A live lathe centre needs its turning member, which enters the work's centre hole and runs in three bearings. All positions are measured from the tip.

- Work: 60° centre holes with mouths up to 25 mm.
- Fixed cover with a 28.5 mm bore, front face at 30.
- Shaft seal for a 28 mm shaft, housed from 33.3 to 37.3; its lip rubs at about 34.8.
- Front ball bearing, bore 20, from 37.5 to 49.5. Its inner ring is 27 mm outside and takes the thrust.
- Behind it on the same 20 mm seat, a spacer and a thrust washer, then a fixed ring of 20.6 bore that ends at 68.5.
- Rear ball bearing, bore 15, from 69.1 to 80.1, pressed up to a stop.
- Loads: 2,000 N sideways at 4 mm and 4,000 N endways. Up to 4,000 rpm.
- Runout of the point at most 0.015 mm in its bearings.
- Coolant and chips at the point. Yearly need: 5,000.

The point must resist wear in the centre hole and under the seal lip, and the journals must hold pressed rings. 100Cr6 does all three: turned from bar, hardened to 62 HRC and ground.

The cone opens to 28 mm, past the largest hole mouth, and carries on at that size as the seal's track. It ends in a 26 mm shoulder, which bears on the front inner ring without reaching past its 27 mm edge.

The journals are 20 and 15 mm with 0.01 mm of mean interference. The step between them stops the rear bearing. Bending peaks at the middle of the front bearing: 2,000 N × 39.5 mm on 20 mm gives 100 MPa. Stress is highest in the groove at the front shoulder: 2,000 N × 34 mm on 19.4 mm gives 95 MPa, and the R0.6 corner raises it about 2.3 times, to 220 MPa. It reverses with every turn, but 100Cr6 at 62 HRC bears over 600 MPa of that.

Each shoulder has a groove 0.3 mm deep with an R0.6 corner, where the grinding wheel runs out. The journal ends taper in as leads for the rings. A 60° centre hole in the tail supports the grinding. The cone gets its last cut after assembly, turning in its own bearings, which removes their runout.

The model, in FreeCAD:

```python
"""Spindle."""

import FreeCAD as App
import Part
from FreeCAD import Vector
from math import radians, tan

FRONT_BORE = 20
FRONT_W = 12
REAR_BORE = 15
REAR_W = 11
THRUST_W = 10
JOURNAL_FIT = 0.01  # mean interference of k5; each inner ring is pressed up to a shoulder
FLOAT = 0.6  # room behind the front outer ring and on both sides of the rear one, so that neither takes the thrust
INNER_SPACER_T = 4
OUTER_SPACER_T = 5
INNER_ABUTMENT = 26  # bears on the front inner ring only
SMALL_EDGE = 0.3
LEAD_L = 1  # lead-in of each journal and bearing seat
UNDERCUT_W, UNDERCUT_DEPTH, UNDERCUT_RAMP, UNDERCUT_R = 1.5, 0.3, 0.6, 0.6  # run-out at ground shoulders
CAP_L = 7.5
FRONT_Z = CAP_L
INNER_SPACER_Z = FRONT_Z + FRONT_W
THRUST_Z = INNER_SPACER_Z + INNER_SPACER_T
OUTER_SPACER_Z = THRUST_Z + THRUST_W
STEP_Z = OUTER_SPACER_Z + OUTER_SPACER_T  # end of the fixed ring, from the cover's front face
REAR_Z = STEP_Z + FLOAT
POINT_D, POINT_ANGLE, POINT_OUT = 28, 60, 30  # for centre holes to DIN 332
TIP_D = 0.6  # a small flat at the tip
CONE_SLOPE = tan(radians(POINT_ANGLE / 2))
CONE_L = (POINT_D - TIP_D) / 2 / CONE_SLOPE
ABUTMENT_L = 0.5
CENTRE_HOLE = 4  # 60 degrees, for grinding
SHOULDER_Z = POINT_OUT + FRONT_Z
JOURNAL_END = POINT_OUT + REAR_Z
SPINDLE_L = JOURNAL_END + REAR_W


def rim(piece, d, z):
    """The circular edge of diameter d at height z."""
    circles = [e for e in piece.Edges if isinstance(e.Curve, Part.Circle)]
    return [e for e in circles
            if abs(2 * e.Curve.Radius - d) < 1e-4 and (e.Curve.Center - Vector(0, 0, z)).Length < 1e-4]


front, rear = (FRONT_BORE + JOURNAL_FIT) / 2, (REAR_BORE + JOURNAL_FIT) / 2
journals = [(front, SHOULDER_Z, JOURNAL_END), (rear, JOURNAL_END, SPINDLE_L)]
profile = [(0, 0), (TIP_D / 2, 0), (POINT_D / 2, CONE_L), (POINT_D / 2, SHOULDER_Z - ABUTMENT_L),
           (INNER_ABUTMENT / 2, SHOULDER_Z)]
for r, start, end in journals:
    profile += [(r - UNDERCUT_DEPTH, start), (r - UNDERCUT_DEPTH, start + UNDERCUT_W - UNDERCUT_RAMP),
                (r, start + UNDERCUT_W), (r, end - LEAD_L), (r - SMALL_EDGE, end)]
profile += [(0, SPINDLE_L), (0, 0)]
face = Part.Face(Part.makePolygon([Vector(x, 0, z) for x, z in profile]))
spindle = face.revolve(Vector(0, 0, 0), Vector(0, 0, 1), 360)
for r, start, _ in journals:
    spindle = spindle.makeFillet(UNDERCUT_R, rim(spindle, 2 * (r - UNDERCUT_DEPTH), start))
spindle = spindle.cut(Part.makeCone(CENTRE_HOLE / 2, 0, CENTRE_HOLE / 2 / CONE_SLOPE,
                                    Vector(0, 0, SPINDLE_L), Vector(0, 0, -1)))

result = spindle
Part.show(result)
```
